Under a laser welding head hangs the part that holds its focus lens, 20 × 4 mm with an O-ring squeezed to 1.2 mm; the beam needs 14 mm, and we make 300 a year. From the beam's axis and the head's underside: the head has M4 threads at ±11 mm sideways and ±16.5 fore and aft, and 4 mm dowels at ±16.5 fore and aft. A protective window comes in from the right in a carrier of 26.1 × 7.9 mm section, 13 mm down, reaching up to 12 mm past the beam and held by M3 screws 8.5 mm above and below its middle. Shielding gas enters below the window through an M5 fitting on the left, a wire guide is held by two M4 screws in front, 2.5 mm to the right and 21.5 and 30.5 mm down, and a nozzle tube with an M20 × 1.5 thread screws in from below.

Windows get changed often and lenses should not, so the lens sits in its own pocket at the top, 5.2 mm deep, where its O-ring presses it against the head. The window's slot starts 3.8 mm below it, so the lens stays put while the slot is open. Its underside then shows through the 14 mm beam hole, and the mouth must be covered.

The block is a 44 mm length of 41.275 mm square 6061 bar, whose sides need little more than drilling. Four long M4 screws pass right through it. At 16.5 mm fore and aft they just miss the slot, which is 26.2 mm wide, and leave 1.15 mm of wall.

The slot's mouth has a 0.8 mm chamfer, which leads the window's seal in. Gas enters 22 mm down, below the slot, so it flows toward the nozzle and keeps fumes off the glass.

One dowel has a round hole and the other a slot that points at it. That fixes position and angle without the two holes fighting each other. The block is tumbled, washed and painted on its outside only. Its top, the lens pocket, the beam hole, the slot, the dowel holes and the threads are masked. The window's carrier has 0.1 mm of play in the slot, which a 0.05 mm coat on each wall would fill, and paint in the beam's way would burn and fog the glass.

The part in FreeCAD (millimetres):

```python
"""Focus block. The beam's axis stands at x = 6, y = -112.4, and the head's underside lies at z = -168; z points up, and the front looks along -y."""

import math
import FreeCAD as App
import Part
from FreeCAD import Vector

PITCH = {3: 0.5, 4: 0.7, 5: 0.8, 6: 1, 8: 1.25, 10: 1.5, 12: 1.75, 16: 2, 20: 2.5, 24: 3}
TAP_DRILL = {3: 2.5, 4: 3.3, 5: 4.2, 6: 5, 8: 6.8, 10: 8.5, 12: 10.2}
CLEARANCE = {3: 3.4, 4: 4.5, 5: 5.5, 6: 6.6, 8: 9, 10: 11, 16: 18}
DRILL_POINT = math.tan(math.radians(20))  # 140 degree carbide drills
SLIP = 0.03
DOWEL_FLOAT = 0.5  # the second dowel of each pair in the head stands in a slot, with so much room toward and away from the first
HEAD_BACK = -87
HEAD_DEPTH = 50.8
HEAD_UNDER = -168
BEAM_OUT_X = 6
BEAM_CLEAR = 14
LENS_D = 20
LENS_T = 4
LENS_PLAY = 0.1
LENS_GAP = 1.2
OPTIC_PITCH = 1.5
OPTIC_TAP_DEPTH = 12
FOCUS_SIDE, FOCUS_L, FOCUS_HOLES, GAS_Z = 41.275, 44, (22, 33), -190
DRAWER_DROP = 13
DRAWER_SLOT = (26.2, 8, 3.5)
DRAWER_PAST = 12
DRAWER_SCREWS = 17
DRAWER_LEAD = 0.8
NOZZLE_THREAD = 20
HOLDER_X = 13
HOLDER_TOP = -175
LEFT = Vector(-1, 0, 0)
RIGHT = Vector(1, 0, 0)
FRONT = Vector(0, -1, 0)
DOWN = Vector(0, 0, -1)
UP = Vector(0, 0, 1)


def rod(place, way, d, low, high):
    """A cylinder along way, which points out of the face at place."""
    return Part.makeCylinder(d / 2, high - low, place + way * low, way)


def blind(place, way, d, depth):
    """A blind hole with a drill point."""
    point = Part.makeCone(d / 2, 0, d / 2 * DRILL_POINT, place - way * depth, way * -1)
    return rod(place, way, d, -depth, 0).fuse(point)


def tapped(place, way, d, depth):
    """Blind threads, drilled three pitches deeper."""
    core = blind(place, way, TAP_DRILL[d], depth + 3 * PITCH[d])
    return core.fuse(rod(place, way, d, -depth, 0))


def dowel_slot(place, d, depth):
    """The slot for a pair's second dowel; it points at the first."""
    half = (d + SLIP) / 2
    a = place + Vector(half, -DOWEL_FLOAT, 0)
    b = place + Vector(half, DOWEL_FLOAT, 0)
    c = place + Vector(-half, DOWEL_FLOAT, 0)
    e = place + Vector(-half, -DOWEL_FLOAT, 0)
    wire = Part.Wire([
        Part.LineSegment(a, b).toShape(),
        Part.Arc(b, place + Vector(0, DOWEL_FLOAT + half, 0), c).toShape(),
        Part.LineSegment(c, e).toShape(),
        Part.Arc(e, place + Vector(0, -DOWEL_FLOAT - half, 0), a).toShape(),
    ])
    return Part.Face(wire).extrude(DOWN * depth)


BEAM_Y = HEAD_BACK - HEAD_DEPTH / 2
FOCUS_SEAT = Vector(BEAM_OUT_X, BEAM_Y, HEAD_UNDER)
NOZZLE_SEAT = FOCUS_SEAT + DOWN * FOCUS_L
FOCUS_BOLTS = [NOZZLE_SEAT + Vector(i * FOCUS_HOLES[0] / 2, j * FOCUS_HOLES[1] / 2, 0) for i, j in ((1, 1), (-1, 1), (-1, -1), (1, -1))]
FOCUS_DOWELS = [FOCUS_SEAT + FRONT * (s * FOCUS_HOLES[1] / 2) for s in (1, -1)]
DRAWER_SEAT = Vector(BEAM_OUT_X + FOCUS_SIDE / 2, BEAM_Y, HEAD_UNDER - DRAWER_DROP)
DRAWER_BOLTS = [DRAWER_SEAT + UP * (s * DRAWER_SCREWS / 2) for s in (1, -1)]
GAS_PORT = Vector(BEAM_OUT_X - FOCUS_SIDE / 2, BEAM_Y, GAS_Z)
HOLDER_BACK = BEAM_Y - FOCUS_SIDE / 2
HOLDER_THREADS = [Vector(HOLDER_X - 4.5, HOLDER_BACK, HOLDER_TOP - drop) for drop in (14.5, 23.5)]
LENS_POCKET = LENS_T + LENS_GAP
DRAWER_DEPTH = FOCUS_SIDE / 2 + DRAWER_PAST

focus = Part.makeBox(FOCUS_SIDE, FOCUS_SIDE, FOCUS_L, NOZZLE_SEAT - Vector(FOCUS_SIDE / 2, FOCUS_SIDE / 2, 0))

# The drawer's slot
wide, high, corner = DRAWER_SLOT
drawer = Part.makeBox(DRAWER_DEPTH, wide, high, DRAWER_SEAT - Vector(DRAWER_DEPTH, wide / 2, high / 2))
drawer = drawer.makeFillet(corner, [e for e in drawer.Edges if abs(e.CenterOfMass.x - (DRAWER_SEAT.x - DRAWER_DEPTH / 2)) < 1e-3])
focus = focus.cut(drawer)
mouth = [
    e for e in focus.Edges
    if abs(e.CenterOfMass.x - DRAWER_SEAT.x) < 1e-3
    and abs(e.CenterOfMass.y - DRAWER_SEAT.y) < wide / 2 + 0.1
    and abs(e.CenterOfMass.z - DRAWER_SEAT.z) < high / 2 + 0.1
]
focus = focus.makeChamfer(DRAWER_LEAD, mouth)  # leads the window's seal in

# The beam's bore and the lens pocket
focus = focus.cut(rod(FOCUS_SEAT, DOWN, BEAM_CLEAR, 0, FOCUS_L))
focus = focus.cut(rod(FOCUS_SEAT, DOWN, LENS_D + LENS_PLAY, 0, LENS_POCKET))

# A fine female thread, and its flat-bottomed core hole
focus = focus.cut(rod(NOZZLE_SEAT, DOWN, NOZZLE_THREAD, -OPTIC_TAP_DEPTH, 0))
focus = focus.cut(rod(NOZZLE_SEAT, DOWN, NOZZLE_THREAD - OPTIC_PITCH, -OPTIC_TAP_DEPTH - 2 * OPTIC_PITCH, 0))

# Through holes
for place in FOCUS_BOLTS:
    focus = focus.cut(rod(place, DOWN, CLEARANCE[4], -FOCUS_L - 1, 0))
focus = focus.cut(rod(GAS_PORT, LEFT, 5, -FOCUS_SIDE / 2, 0))

for place in HOLDER_THREADS:
    focus = focus.cut(tapped(place, FRONT, 4, 7.5))
for place in DRAWER_BOLTS:
    focus = focus.cut(tapped(place, RIGHT, 3, 6.5))

# The round hole for the first dowel, and the slot for the second
focus = focus.cut(blind(FOCUS_DOWELS[0], UP, 4, 6))
focus = focus.cut(dowel_slot(FOCUS_DOWELS[1], 4, 6))

result = focus.removeSplitter()
Part.show(result)
```
